We need the frame of a vacuum oven's door. It carries a sprung glass pane and continues the sides and top of a cabinet 444 mm wide; it is as high as it is wide. Sizes count from the middle of the front face; the depth available is 26 mm.

- Hinges: M5 screws in the left side, 15 mm behind the front, at heights ±167.5 and ±206.5 mm.
- Keeper: M3 screws in the right side, 6.5 mm behind the front at ±17.5 mm and 18.5 mm behind it at mid-height. It pulls with 60 N. Tapped plates back all these screws.
- Spare holes: two of 3 mm in the right side, 9 and 18.5 mm behind the front, 63 mm above mid-height.
- Glazing: 354 mm wide, 404 mm high, put in from behind. Six springs press on the inside of the front, 18.5 N each at most, at 0 and ±152 mm across and ±189 mm high.
- Separate strips with 45° ends finish the rear edge at top and bottom, and reach in to ±203 mm.

Leave a view at least 290 mm square. Users wipe the door with alcohol. We build 600 a year.

The door must be flush with the cabinet, open behind for its glazing, and stiff where hinges and keeper pull. I fold it from laser-cut DC01 steel, 1.2 mm thick, and powder-coat it against rust.

The window is 295 mm square. That leaves a border of 74.5 mm, so the springs at ±189 mm press on whole sheet. Together they push with 6 × 18.5 = 111 N.

The walls make the door 25.5 mm deep. Each upright wall ends in a 19 mm return, which stiffens the free edge beside the hinges or keeper. Top and bottom have none, because the brake's punch can't get under four returns. The mitred ends meet the separate strips, and the 406 mm opening passes the glazing with 1 mm above and below.

The side walls run the full height. The top and bottom walls stop 0.2 mm short of them, a gap for the corner welds.

Screw holes are clear, 5.5 and 3.4 mm: an M5 thread would get only 1.5 turns in this sheet.

CAD program (CadQuery, mm):

```python
"""Door pan. A pan with a window and a mitred return on each upright edge; it is drawn before its corners are welded and dressed.

The front face looks to +x and lies at x = 40; its middle is at y = 0, z = 0. The keeper's side is +y, and z points up.
"""

import cadquery as cq

SIDES = (-1, 1)
CLEAR = {3: 3.4, 4: 4.5, 5: 5.5, 6: 6.6}  # clearance holes
WIDTH = 444
HEIGHT = 641
HALF = WIDTH / 2
AXIS_Z = HEIGHT - HALF  # the door's middle above the bench, in a cabinet of that height; here it is drawn at z = 0
SHEET = 1.2
BASE_X = 40
DOOR_X0, DOOR_X1, DOOR_RETURN, WELD_GAP = 14.5, BASE_X, 19, 0.2
DOOR_INSIDE_X = DOOR_X1 - SHEET
WINDOW, WINDOW_R = 295, 20
SPARE_HOLE = 3
EDGE_HOLES = [(x, 63) for x in (21.5, 31)]
HINGE_X = 7.5
HINGE_Z = [AXIS_Z + s * 187 for s in SIDES]
LEAF_HOLE_X, LEAF_HOLE_Z = 17.5, 19.5
HINGE_SCREW_Z = [z + s * LEAF_HOLE_Z for z in HINGE_Z for s in SIDES]
LATCH_X = -30
KEEPER_SCREWS = [(63.5, -17.5), (51.5, 0), (63.5, 17.5)]

bend, lip = 2 * SHEET, HALF - DOOR_RETURN
flat, back, front = HALF - bend, DOOR_X0 + SHEET, DOOR_X1 - bend
inside = HALF - SHEET
bend_x = DOOR_X0 + bend


def channel(plane, x0, half):
    """The door's face with a flange folded back to x0 on two opposite edges."""
    return (
        cq.Workplane(plane)
        .moveTo(x0, -HALF)
        .lineTo(front, -HALF)
        .tangentArcPoint((DOOR_X1, -flat), relative=False)
        .lineTo(DOOR_X1, flat)
        .tangentArcPoint((front, HALF), relative=False)
        .lineTo(x0, HALF)
        .lineTo(x0, inside)
        .lineTo(front, inside)
        .tangentArcPoint((DOOR_INSIDE_X, flat), relative=False)
        .lineTo(DOOR_INSIDE_X, -flat)
        .tangentArcPoint((front, -inside), relative=False)
        .lineTo(x0, -inside)
        .close()
        .extrude(half, both=True)
    )


# upright edge with its return, mitred at both ends
upright = (
    cq.Workplane("XY")
    .moveTo(front, HALF)
    .lineTo(bend_x, HALF)
    .tangentArcPoint((DOOR_X0, flat), relative=False)
    .lineTo(DOOR_X0, lip)
    .lineTo(back, lip)
    .lineTo(back, flat)
    .tangentArcPoint((bend_x, inside), relative=False)
    .lineTo(front, inside)
    .close()
    .extrude(HALF, both=True)
)
for t in SIDES:
    mitre = (
        cq.Workplane("YZ", origin=(DOOR_X0, 0, 0))
        .polyline([(lip, t * lip), (flat, t * flat), (flat, t * HALF), (lip, t * HALF)])
        .close()
        .extrude(SHEET)
    )
    upright = upright.cut(mitre)

part = channel("XY", bend_x, flat).union(upright).union(upright.mirror("XZ"))

# top and bottom flanges, reaching into the corners
for s in SIDES:
    flange = cq.Workplane("XY").box(front - bend_x, 2 * (inside - WELD_GAP), SHEET)
    part = part.union(flange.translate(((bend_x + front) / 2, 0, s * (HALF - SHEET / 2))))
part = part.union(channel("XZ", DOOR_X0, flat - WELD_GAP))

window = (
    cq.Workplane("YZ", origin=(DOOR_INSIDE_X, 0, 0))
    .rect(WINDOW, WINDOW)
    .extrude(SHEET)
    .edges("|X")
    .fillet(WINDOW_R)
)
hinge_holes = (
    cq.Workplane("XZ", origin=(0, -HALF, 0))
    .pushPoints([(HINGE_X + LEAF_HOLE_X, z - AXIS_Z) for z in HINGE_SCREW_Z])
    .circle(CLEAR[5] / 2)
    .extrude(-SHEET)
)
keeper_holes = (
    cq.Workplane("XZ", origin=(0, HALF, 0))
    .pushPoints([(LATCH_X + u, -v) for u, v in KEEPER_SCREWS])
    .circle(CLEAR[3] / 2)
    .extrude(SHEET)
)
edge_holes = (
    cq.Workplane("XZ", origin=(0, HALF, 0))
    .pushPoints(EDGE_HOLES)
    .circle(SPARE_HOLE / 2)
    .extrude(SHEET)
)

result = part.cut(window).cut(hinge_holes).cut(keeper_holes).cut(edge_holes)
```
